- Brings one user's switched current, up to 250 A, from a contactor to three plug-in breakers.
- Datum: x from the left edge of the breaker group, y from the unit's front, z from the deck.
- Breakers: 30 mm pitch, centres at x 15, 45 and 75. Jaws take a 4 mm edge at z 11 to 15, open at y 110, 10.5 mm deep.
- Four insulating spacers: two below with seats at z 11, two above with seats at z 15, spigots 7.8 mm across and 1.9 mm high, at x 8 and 77, y 118.
- Contactor blade: 30 mm wide, underside at z 15, one M8 bolt from above at x 22, y 197. No access from below.
- Other live bars begin at x -3.5 and x 91.5; an earthed bar lies above at z 26.
- Copper loading: 3.5 A/mm² or less.
- Two per unit, 6,000 a year.

Jaws and contactor blade both call for metal from z 11 to 15, so a flat 4 mm copper bar does the job with no bends.

The body runs from x 0 to 88.5, across all three breakers and 3 mm short of the next live bar. Its front edge at y 100 puts 10 mm into the jaws, and 35 mm of depth leaves room for the two 8 mm spigot holes behind them.

A 30 mm tail, as wide as the blade, runs back to the contactor. It carries 250/120 = 2.1 A/mm², and 3.2 beside the nut hole. That hole is 10.5 mm for a pressed-in M8 nut, as the bolt can only be turned from above.

Six thousand flat pieces a year justify a blanking die. The punch enters from the nut's side, where the hole has its true size. Then the comb is tumbled and tinned.

The part in FreeCAD (millimetres):

```python
"""Load comb. Feeds a user's three load breakers; x = 0 is the left of the group, z = 0 the bar's underside, 11 mm above the deck."""

import FreeCAD as App
import Part
from FreeCAD import Vector

WIDE = 30
CU, CU_R = 4, 2.5                           # thickness and corner radius
SPACER_HOLE = 8
JAW_Y = 100
COMB_END = 135
STACK_Y = 118
LOAD_STACKS = (8, 77)
TAIL_X, TAIL_W = 22, 30
CONTACTOR_Y = (197, 265)
CLINCH = {3: (4.2, 6.3, 1.5), 4: (5.4, 7.9, 2), 5: (6.4, 8.7, 2), 6: (8.7, 11, 4), 8: (10.5, 12.7, 5.5)}   # hole, body, height


def pad(x0, x1, y0, y1):
    return Part.makeBox(x1 - x0, y1 - y0, CU, Vector(x0, y0, 0))


def hole(x, y, d):
    return Part.makeCylinder(d / 2, CU + 2, Vector(x, y, -1))


bar = pad(0, 3 * WIDE - 1.5, JAW_Y, COMB_END).fuse(
    pad(TAIL_X - TAIL_W / 2, TAIL_X + TAIL_W / 2, JAW_Y, CONTACTOR_Y[0] + 12)
).removeSplitter()
bar = bar.makeFillet(CU_R, [e for e in bar.Edges if e.BoundBox.ZLength > CU / 2])

holes = [hole(x, STACK_Y, SPACER_HOLE) for x in LOAD_STACKS]
holes.append(hole(TAIL_X, CONTACTOR_Y[0], CLINCH[8][0]))

result = bar.cut(holes)
Part.show(result)
```
